Between a robot's base and its shoulder reducer sits one part that joins base, reducer and motor. Datum: shoulder axis, z 0 at the base's seat, x to the rear.

- Base: bore 130 mm, rim outside it up to z 3; eight M5 threads on 120 mm from 22.5°; two 4 mm dowels at y ±60, standing 8 mm.
- Reducer: 85 mm register seated at z 13; sixteen M4 threads on 77 mm from 11.25°; its 110 mm outer race turns above z 23.
- Motor flange below: pilot 66 × 3 mm with a 58 × 1.5 mm O-ring on its end; four 5.5 mm holes on 90 mm at 45°.
- A 36 mm hub turns in the middle.
- The arm turns above z 20. At zero, a 3 mm blade in its rear mark must locate here.
- Torque 127 N m, tilt 241 N m.
- In sight, wiped with isopropanol. 400 a year.

Three round steps on one axis make this a turned part. Stainless 303 needs no coat that wiping could wear off. The bolt circles, dowel holes and mark are then milled.

The 129.8 mm spigot is 4 mm high, so the 135 mm shoulder stays 1 mm above the base's rim and the ring bears on its underside alone. The ring is 15 mm thick, with a 2 mm recess for the reducer and a 52 mm bore round the hub.

The eight M5 screws lie outside the 110 mm race, so reducer, ring and motor lift out as one. At 127 N m each carries 265 N sideways. The sixteen M4 screws enter from below, with sunk heads that the motor flange covers.

One dowel fits a reamed hole and places the ring. The other fits a slot with 1 mm of travel and only clocks it, so their distance need not match exactly. A 3 mm slot in the top takes the zero blade.

CAD program (CadQuery, mm):

```python
"""J1 ring."""

import cadquery as cq

PITCH = {3: 0.5, 4: 0.7, 5: 0.8, 6: 1, 8: 1.25, 10: 1.5, 32: 1.5}
CLEAR = {3: 3.4, 4: 4.5, 5: 5.5, 6: 6.6, 10: 11}
COUNTERBORE = {3: 6, 4: 8, 5: 9.5, 6: 11}
LEAD_IN, FIT = 0.5, 0.03  # chamfer at bores and spigots; play of a dowel across its slot
DOWEL_SLOT = 1  # of two dowels, one places a piece by a reamed hole, and the other clocks it by a slot of this travel

SERVO_PCD = 90
SERVO_PILOT = 3
REDUCER_SPLINE, REDUCER_SPLINE_PCD = 85, 77
SPLINE_SCREWS = 16
SEAL_DEPTH = 1.2
SPLINE_START = 180 / SPLINE_SCREWS
COLLAR_R = 67.5
RING_T, RING_SPIGOT, RING_SPIGOT_T, RING_PLAY, RING_BORE, RING_POCKET = 15, 130, 4, 0.2, 52, 2  # spigot and bores
MOTOR_SEAL_SEAT = 62
J1_FLANGE_PILOT = 66
RING_BOLT_PCD, RING_BOLTS = 120, 8  # outside the reducer, so that the J1 drive lifts out whole
RING_PIN_D, RING_PIN_Y, RING_SLOT_DEPTH = 4, 60, 9
ZERO_MARK = (3, 2, 5)  # wide, deep, high
RING_MARK = (58, COLLAR_R + 2)

spigot_r = (RING_SPIGOT - RING_PLAY) / 2
spline_r = REDUCER_SPLINE / 2
pilot_r = J1_FLANGE_PILOT / 2
seal_z = SERVO_PILOT + SEAL_DEPTH
pilot_z = SERVO_PILOT + 0.2

RING_PROFILE = [
    (spigot_r - LEAD_IN, 0), (spigot_r, LEAD_IN), (spigot_r, RING_SPIGOT_T),
    (COLLAR_R - LEAD_IN, RING_SPIGOT_T), (COLLAR_R, RING_SPIGOT_T + LEAD_IN),
    (COLLAR_R, RING_T - LEAD_IN), (COLLAR_R - LEAD_IN, RING_T),
    (spline_r + LEAD_IN, RING_T), (spline_r, RING_T - LEAD_IN),
    (spline_r, RING_T - RING_POCKET), (RING_BORE / 2, RING_T - RING_POCKET),
    # From the bore down to the mouth of a seat for a pilot with an O-ring on its end.
    (RING_BORE / 2, seal_z), (MOTOR_SEAL_SEAT / 2, seal_z), (MOTOR_SEAL_SEAT / 2, pilot_z),
    (pilot_r, pilot_z), (pilot_r, LEAD_IN), (pilot_r + LEAD_IN, 0),
]

ring = cq.Workplane("XZ").polyline(RING_PROFILE).close().revolve(360, (0, 0, 0), (0, 1, 0))

# Ring bolts and dowel, from the top
ring = (
    ring.faces(">Z").workplane(origin=(0, 0, RING_T))
    .polarArray(RING_BOLT_PCD / 2, 22.5, 360, RING_BOLTS)
    .cboreHole(CLEAR[5], COUNTERBORE[5], 5.5)
)
ring = (
    ring.faces(">Z").workplane(origin=(0, 0, RING_T))
    .pushPoints([(0, RING_PIN_Y)])
    .hole(RING_PIN_D)
)

# Spline screws and tapped motor holes, from below
ring = (
    ring.faces("<Z").workplane(origin=(0, 0, 0))
    .polarArray(REDUCER_SPLINE_PCD / 2, SPLINE_START, 360, SPLINE_SCREWS)
    .cboreHole(CLEAR[4], COUNTERBORE[4], 4.5)
)
tap_drill = round(5 - PITCH[5] + 0.01, 1)
ring = (
    ring.faces("<Z").workplane(origin=(0, 0, 0))
    .polarArray(SERVO_PCD / 2, 45, 360, 4)
    .cboreHole(tap_drill, 5, 8.5, 8.5 + 2.5 * PITCH[5])
)

# Across from the dowel's hole, and in line with it
slot_d = RING_PIN_D + FIT
dowel_slot = (
    cq.Workplane("XY")
    .center(0, -RING_PIN_Y)
    .slot2D(DOWEL_SLOT + slot_d, slot_d, 90)
    .extrude(RING_SLOT_DEPTH)
)

mark = (
    cq.Workplane("XY", origin=(sum(RING_MARK) / 2, 0, RING_T - ZERO_MARK[1]))
    .slot2D(RING_MARK[1] - RING_MARK[0] + ZERO_MARK[0], ZERO_MARK[0])
    .extrude(ZERO_MARK[1])
)

result = ring.cut(dowel_slot).cut(mark)
```
